Bonded into a stack 36.5 mm long, these sheets make the stator core of a small servo motor, of which we need 100,000 a year. The stack slides into a 37 mm bore that has a keyway 9.6 mm wide, out to radius 20.8 at −45°, and surrounds a ten-pole rotor of 23.4 mm that puts 0.83 T peak into the gap at up to 500 Hz. It carries twelve coils, one to a tooth with the first tooth at 0°, each of 74 turns of wire 0.29 mm thick laid in neat layers by machine over 0.15 mm film, and end insulators that hold by flat pegs, 0.8 by 1.68 mm, at radius 17.4 in the middle of each tooth.

Neat layers need a winder that can reach each tooth from the side, which a closed ring with narrow slot mouths doesn't allow. So the sheet is a chain of twelve segments. The die lances the yoke at each slot as far as a 0.6 mm hole, and leaves a hinge of 0.35 mm at the rim. At the key the cut goes right through. The stack opens out for winding, then rolls shut and is welded along the key.

I stamp it from M400-50A, 0.5 mm thick. Sheet of 0.35 mm would lose less at 500 Hz, but takes over 100 pieces a stack.

The teeth are 2.8 mm wide. Each gathers about 3.85 T mm from the gap, which makes 1.4 T in the steel. The yoke is 2.3 mm deep behind a tooth, but only 1.1 mm of steel is left beside a hinge's hole, where 2 T mm of flux make about 1.8 T, close to saturation. Slots from radius 12.8 to 16.2 hold the wire, behind mouths of 1.5 mm. The outside is 36.95 mm, a slip fit, and the bore of 24 mm leaves 0.3 mm to the rotor. The peg holes are 0.8 by 1.6 mm, so the pegs go in tight.

The model, in build123d:

```python
"""Stator lamination."""

import math
from build123d import *

FRAME_BORE = 37
KEY_ANGLE = -45
KEY_W = 9
KEY_TO = 20.5
KEY_R = 0.8
TEETH = 12
TOOTH_PITCH = 360 / TEETH
SLOT_SLOPE, SLOT_COS = math.tan(math.radians(TOOTH_PITCH / 2)), math.cos(math.radians(TOOTH_PITCH / 2))
STATOR_D, STATOR_BORE = FRAME_BORE - 0.05, 24  # a bonded slip fit, which leaves the frame's thin webs unstrained
LAMINATION_T = 0.5
TOOTH_W, SLOT_TOP, SLOT_FLOOR, SLOT_MOUTH, SLOT_R = 2.8, 12.8, 16.2, 1.5, 0.25
HINGE_D, HINGE_WEB, SLIT = 0.6, 0.35, 0.02
HINGE_R = (STATOR_D - HINGE_D) / 2 - HINGE_WEB
PEG_AT = 17.4
PEG_SIZE = (0.8, 1.6)


def polar(radius, angle):
    return radius * math.cos(math.radians(angle)), radius * math.sin(math.radians(angle))


def rounded(corners, plane=Plane.XY):
    """A sketch through corners (x, y) or (x, y, radius)."""
    with BuildSketch(plane) as sketch:
        Polygon(*[c[:2] for c in corners], align=None)
        for x, y, radius in (c for c in corners if len(c) == 3):
            fillet(sketch.vertices().sort_by_distance((x, y, 0))[0], radius)
    return sketch.sketch


def oblong(x, y, width, length, radius, plane=Plane.XY, grow=0):
    with BuildSketch(plane) as sketch:
        with Locations((x, y)):
            RectangleRounded(width + 2 * grow, length + 2 * grow, radius)
    return sketch.sketch


def stator_key(play=0):
    start = FRAME_BORE / 2 - 2
    return oblong((start + KEY_TO) / 2, 0, KEY_TO - start, KEY_W, KEY_R, Plane.XY.rotated((0, 0, KEY_ANGLE)), play)


def mirrored(side):
    """Both sides of a slot from the side beside the tooth on +x; the last corner lies on the slot's middle line."""
    c, s = polar(1, TOOTH_PITCH)
    return side + [(x * c + y * s, x * s - y * c, *r) for x, y, *r in side[-2::-1]]


def slot_edge(along, gap=SLOT_MOUTH):
    """How far from a tooth's middle a gap begins that lies on the slot's middle line."""
    return along * SLOT_SLOPE - gap / 2 / SLOT_COS


def slot_outline():
    inside = STATOR_BORE / 2 - 1
    return mirrored([(inside, slot_edge(inside)), (SLOT_TOP, slot_edge(SLOT_TOP)), (SLOT_TOP, TOOTH_W / 2, SLOT_R), (SLOT_FLOOR, TOOTH_W / 2, SLOT_R), (SLOT_FLOOR, SLOT_FLOOR * SLOT_SLOPE)])[::-1]


HINGE_ANGLES = [KEY_ANGLE + k * TOOTH_PITCH for k in range(1, TEETH)]

# A chain of twelve segments: the yoke is sheared at each slot up to a hinge at the rim, and right through at the key.
# The stack is opened out straight, wound tooth by tooth, rolled shut on a mandrel and laser-welded along the key; the bead isn't drawn
with BuildPart() as lamination:
    with BuildSketch():
        Circle(STATOR_D / 2)
        add(stator_key())
        Circle(STATOR_BORE / 2, mode=Mode.SUBTRACT)
        with PolarLocations(0, TEETH):
            add(rounded(slot_outline()), mode=Mode.SUBTRACT)
        with PolarLocations(PEG_AT, TEETH):
            Rectangle(*PEG_SIZE, mode=Mode.SUBTRACT)
        with PolarLocations(HINGE_R, TEETH - 1, HINGE_ANGLES[0], 360 - TOOTH_PITCH):
            Circle(HINGE_D / 2, mode=Mode.SUBTRACT)
            Rectangle(HINGE_R - SLOT_FLOOR, SLIT, align=(Align.MAX, Align.CENTER), mode=Mode.SUBTRACT)
        with Locations(polar(KEY_TO, KEY_ANGLE)):
            Rectangle(2 * (KEY_TO - SLOT_FLOOR), SLIT, rotation=KEY_ANGLE, mode=Mode.SUBTRACT)
    extrude(amount=LAMINATION_T)

result = lamination.part
```
